Specify the exchangeable battery pack of an indoor robot.

- Supply: 48 V, 118 W on average for 8 hours, behind a 25 A fuse.
- Datum: middle of the pack's seat, at the end stop; y runs toward the hatch, z up.
- It slides in by hand between guides 181 mm apart and under one 70.5 mm above the seat.
- On the stop, at x −42, z 26, a floating plug tongue, 18 x 10 mm, reaches 13.5 mm into the pack. Two screw heads, 5.7 mm across and 1.7 mm high, stand 18 mm either side of it.
- Two rubber buffers on the hatch, 20 mm across, at x ±76, z 35, have their free faces at y 253.5. The pack should squeeze them 1 to 2 mm.
- A technician pulls it out with one hand.
- 300 a year, plus spares.

118 W for 8 hours is 944 Wh, so I specify a bought 48 V, 20 Ah lithium pack of 960 Wh in an aluminium case. The case is 180 x 255 x 70 mm, which leaves 0.5 mm at each side and on top. Its length squeezes the buffers 1.5 mm, so the pack can't rattle off its plug.

The leading end is chamfered 4 mm all round to find its way between the guides. Round the plug a recess, 48 x 20 mm and 3 mm deep, clears the screw heads. The socket inside it is 18.2 x 10.2 mm with a 1 mm lead-in, and ends 15 mm from the face, past the tongue's tip.

At the hatch end is a finger grip, 90 x 22 mm and 18 mm deep. It stops at x ±45, so the buffers, which begin at x ±66, press on solid case.

The grip alone would miss the one-handed pull: its walls run straight out, so fingers would find nothing to hook behind and hold some 7 kg and the plug by friction alone. So the pack has a pull strap of 20 mm polyester webbing, anchored to the grip's floor at two points 60 mm apart, with 180 mm free between them. Drawn out 60 mm wide, it stands (180 − 60) / 2 − 18 = 42 mm out of the case for the fingers. An M4 x 8 screw and a washer hold each end. Past some 2 mm of washer and webbing the screw reaches 6 mm into a blind hole 8 mm deep, so it clamps before it bottoms, and the hole keeps it from the cells. The technician folds the strap into the grip before shutting the hatch, as a loop left out could get under a buffer.

CAD program (FreeCAD, mm):

```python
"""Battery."""

import FreeCAD as App
import Part
from FreeCAD import Vector

BATTERY = (180, 255, 70)
PLUG_X = -42
PLUG_Z = 26
STRAP_X = (-30, 30)  # anchors of the pull strap, 20 mm webbing with 180 mm free between them


def block(x0, x1, y0, y1, z0, z1):
    return Part.makeBox(x1 - x0, y1 - y0, z1 - z0, Vector(x0, y0, z0))


def slot(length, width, y, z, depth):
    """A slot along x, centred on x = 0, that goes from y to y + depth."""
    r = width / 2
    a = length / 2 - r
    wire = Part.Wire([
        Part.LineSegment(Vector(-a, y, z - r), Vector(a, y, z - r)).toShape(),
        Part.Arc(Vector(a, y, z - r), Vector(a + r, y, z), Vector(a, y, z + r)).toShape(),
        Part.LineSegment(Vector(a, y, z + r), Vector(-a, y, z + r)).toShape(),
        Part.Arc(Vector(-a, y, z + r), Vector(-a - r, y, z), Vector(-a, y, z - r)).toShape(),
    ])
    return Part.Face(wire).extrude(Vector(0, depth, 0))


w, length, h = BATTERY

# y = 0 is the end with the contacts
battery = block(-w / 2, w / 2, 0, length, 0, h)
battery = battery.makeFillet(5, [e for e in battery.Edges if abs(e.Length - length) < 0.01])
battery = battery.makeChamfer(4, [e for e in battery.Edges if abs(e.CenterOfMass.y) < 0.01])  # leads it in between the guides

battery = battery.cut(block(PLUG_X - 24, PLUG_X + 24, 0, 3, PLUG_Z - 10, PLUG_Z + 10))
battery = battery.cut(block(PLUG_X - 9.1, PLUG_X + 9.1, 0, 15, PLUG_Z - 5.1, PLUG_Z + 5.1))
plug_edges = [
    e for e in battery.Edges
    if abs(e.CenterOfMass.y - 3) < 0.01
    and abs(e.CenterOfMass.x - PLUG_X) < 9.2
    and abs(e.CenterOfMass.z - PLUG_Z) < 5.2
]
battery = battery.makeChamfer(1, plug_edges)

battery = battery.cut(slot(90, 22, length - 18, h / 2, 18))  # finger grip
for x in STRAP_X:  # blind M4 threads for the strap's screws
    battery = battery.cut(Part.makeCylinder(2, 8, Vector(x, length - 18, h / 2), Vector(0, -1, 0)))

result = battery
Part.show(result)
```
